The standing base of a motorised camera turntable. It carries 1.2 kg with a tipping moment of 0.24 N m, indoors; 20,000 a year. Datum: turning axis at table level, y to the rear.

- A plate 54 x 44 x 1.2, corners 12, centred at y = -1, lies under the foot with its top at z = 3.9. It has screw holes at (±21.5, ±13).
- A post with a 35 mm flange stands on the plate and passes up through the foot. Six wires from a slip ring inside it leave to the rear, through a slot 6 wide and 3 high under the flange, and rise to the circuit board.
- A circuit board has its underside at z = 5.9 and holes at (±24, 30). Its socket mouths are at y = 47.1: round power plug at x = 8.4, z = 10.7; USB-A at x = -4.2, z = 10.4. Plugs must reach them.
- A ring pad, 34 to 42 mm in radius and 1 mm thick, is stuck underneath.
- The turning body's outer edge starts at z = 18.2. Two of its bosses sweep radii 44 to 48.5 down to z = 17.9. Inside a radius of 45.2 its gears and screws reach down to z = 14.8.

A visible shell with bosses and socket openings, 20,000 times a year, is an ABS moulding. The wall is 1.8 mm. The outside widens from 42.4 mm radius at the sole to 54 at the top, so it leaves the cavity freely, and the sole covers the ring pad. Only the two socket openings lie across the draw; a slide at the rear forms them.

The plate sits in a recess underneath, and a 35.4 mm hole passes the post's flange. Four bosses take thread-forming screws from the plate; two more take heat-set inserts for the board, which may come out for service.

At the sockets' height the rim would stand several millimetres outside their mouths. A bay 27 mm wide brings the wall in to y = 49, so a plug passes only 1.9 mm of depth. The bay's wall stops at z = 16.8, 1.1 mm under the sweeping bosses. A rib under the sockets backs the board, and five ribs 1.2 mm thick stiffen the floor. The top ends at 17.6, 0.6 mm below the turning body's outer edge.

CAD program (CadQuery, mm):

```python
"""Foot."""

import math
import cadquery as cq

DRAFT = 0.75
PILOT = 1.7
BOSS = 5.2
BOARD_T = 1.2
PAD_T = 1
FOOT_SOLE_R = 42.4
FOOT_EDGE, FOOT_WAIST, FOOT_TOP = (50.5, 6.5), (52.7, 12), (54, 17.6)  # radius, height
FOOT_WALL = 1.8
PLATE, PLATE_Y, PLATE_CORNER = (54, 44), -1, 12
PLATE_Z, PLATE_T = 2.7, 1.2
PLATE_TOP = PLATE_Z + PLATE_T
PLATE_SCREWS = [(x, y) for x in (-21.5, 21.5) for y in (-13, 13)]
BAY_W, BAY_Y, BAY_Z, BAY_TOP = 27, 49, 6, 16.8  # recess for the two rear sockets
FOOT_BOARD_Z = 5.9
FOOT_BOARD_SCREWS = [(-24, 30), (24, 30)]
JACK_X, USB_A_X, SOCKET_Y = 8.4, -4.2, 47.1
JACK_AXIS, USB_A_AXIS = 3.6, 3.3  # above their board
FOOT_INSERT = (2, 3)
POST_FLANGE_D = 35
WIRE_SLOT = (6, 3)


def tan(degrees):
    return math.tan(math.radians(degrees))


def post(a, b, d, draft=DRAFT):
    """A round boss or cored hole, d across at a, with draft toward b."""
    way = cq.Vector(b) - cq.Vector(a)
    cone = cq.Solid.makeCone(d / 2, d / 2 - way.Length * tan(draft), way.Length, cq.Vector(a), way)
    return cq.Workplane(obj=cone)


def bore(a, b, d, lead=0.3):
    """A parallel hole from a to b, with a lead-in at a."""
    way = cq.Vector(b) - cq.Vector(a)
    hole = cq.Workplane(obj=cq.Solid.makeCylinder(d / 2, way.Length, cq.Vector(a), way))
    return hole.union(cq.Workplane(obj=cq.Solid.makeCone(d / 2 + lead, d / 2, lead, cq.Vector(a), way)))


def slab(xs, ys, zs, corner=0, draft=DRAFT):
    """A block that has its full size at zs[0], with draft toward zs[1]."""
    ends = []
    for z in zs:
        less = abs(z - zs[0]) * tan(draft)
        end = cq.Sketch().rect(abs(xs[1] - xs[0]) - 2 * less, abs(ys[1] - ys[0]) - 2 * less)
        if corner:
            end = end.vertices().fillet(corner - less).reset()
        ends.append(end.moved(cq.Location(cq.Vector(sum(xs) / 2, sum(ys) / 2, z))))
    return cq.Workplane("XY").placeSketch(*ends).loft(ruled=True)


def span(middle, size):
    return middle - size / 2, middle + size / 2


def bay(inset):
    """The recess for the two sockets."""
    return slab(span(0, BAY_W + 2 * inset), (BAY_Y - inset, 60), (BAY_Z - inset, 25), 0, DRAFT if inset else -DRAFT)


def bay_relief():
    """The turning body's bosses pass over the bay's wall."""
    return slab(span(0, BAY_W - 1), (BAY_Y - FOOT_WALL - 1, BAY_Y + 1), (BAY_TOP, 25), 0, -DRAFT)


def socket_holes():
    top, inside = FOOT_BOARD_Z + BOARD_T, SOCKET_Y - 0.1
    jack = cq.Workplane("XZ", origin=(JACK_X, 52, top + JACK_AXIS)).circle(6.8 / 2).extrude(52 - inside)  # 3.5 mm power plug
    usb_a = (
        cq.Workplane("XZ", origin=(USB_A_X, 52, top + USB_A_AXIS))
        .rect(13.2, 5.6)
        .extrude(52 - inside)
        .edges("|Y")
        .fillet(0.5)
    )  # USB-A
    return jack.union(usb_a)


def foot_body(inset, top):
    """The foot's solid form, or with an inset the room inside it."""
    rim = [(FOOT_EDGE[0] - inset * 0.9, FOOT_EDGE[1] + inset * 0.6), (FOOT_WAIST[0] - inset, FOOT_WAIST[1]), (FOOT_TOP[0] - inset, FOOT_TOP[1])]
    above = [(rim[2][0], top)] if top > FOOT_TOP[1] else []
    return (
        cq.Workplane("XZ")
        .moveTo(*rim[0])
        .threePointArc(rim[1], rim[2])
        .polyline([*above, (0, top), (0, PAD_T + inset), (FOOT_SOLE_R - inset * 0.3, PAD_T + inset)], includeCurrent=True)
        .close()
        .revolve(360, (0, 0, 0), (0, 1, 0))
        .cut(bay(inset))
        .cut(slab(span(0, PLATE[0] + 0.4 + 2 * inset), span(PLATE_Y, PLATE[1] + 0.4 + 2 * inset), (PLATE_TOP + inset, 0), PLATE_CORNER + 0.2 + inset, -2))
    )


floor, deck = PAD_T + FOOT_WALL, PLATE_TOP + FOOT_WALL
top = FOOT_BOARD_Z + BOARD_T
foot = (
    foot_body(0, FOOT_TOP[1])
    .cut(foot_body(FOOT_WALL, FOOT_TOP[1] + 1))
    .cut(slab((-11.4, 12), (40, SOCKET_Y + 0.1), (top - 0.1, 10), 0, -DRAFT))  # room for the sockets
    .cut(bay_relief())
    .cut(bore((0, 0, PLATE_TOP), (0, 0, deck + 1), POST_FLANGE_D + 0.4))
)
wire_way = cq.Workplane("XY", origin=(0, 15, PLATE_TOP - 1)).box(
    WIRE_SLOT[0], 20.5 - 15, deck - PLATE_TOP + 2, centered=(True, False, False)
)
foot = foot.cut(wire_way)  # way for the slip ring's wires
for x, y in PLATE_SCREWS:
    foot = foot.union(post((x, y, deck - 0.5), (x, y, 10), BOSS))
    foot = foot.cut(bore((x, y, PLATE_TOP), (x, y, 10), PILOT))
for x, y in FOOT_BOARD_SCREWS:
    foot = foot.union(post((x, y, floor - 0.5), (x, y, FOOT_BOARD_Z), 6.2))
    foot = foot.cut(bore((x, y, FOOT_BOARD_Z), (x, y, 2), FOOT_INSERT[0] + 1, 0.2))
foot = foot.union(slab((-12, 12), (42.3, 43.5), (floor + 0.4, FOOT_BOARD_Z)))  # rib under the sockets
rib = slab((22, 47), span(0, 1.2), (floor - 0.5, deck - 0.2))
rib_limit = foot_body(FOOT_WALL / 2, FOOT_TOP[1])
for angle in (0, 180, 225, 270, 315):  # floor ribs
    foot = foot.union(rib.rotate((0, 0, 0), (0, 0, 1), angle).intersect(rib_limit))
foot = foot.cut(socket_holes())

result = foot
```
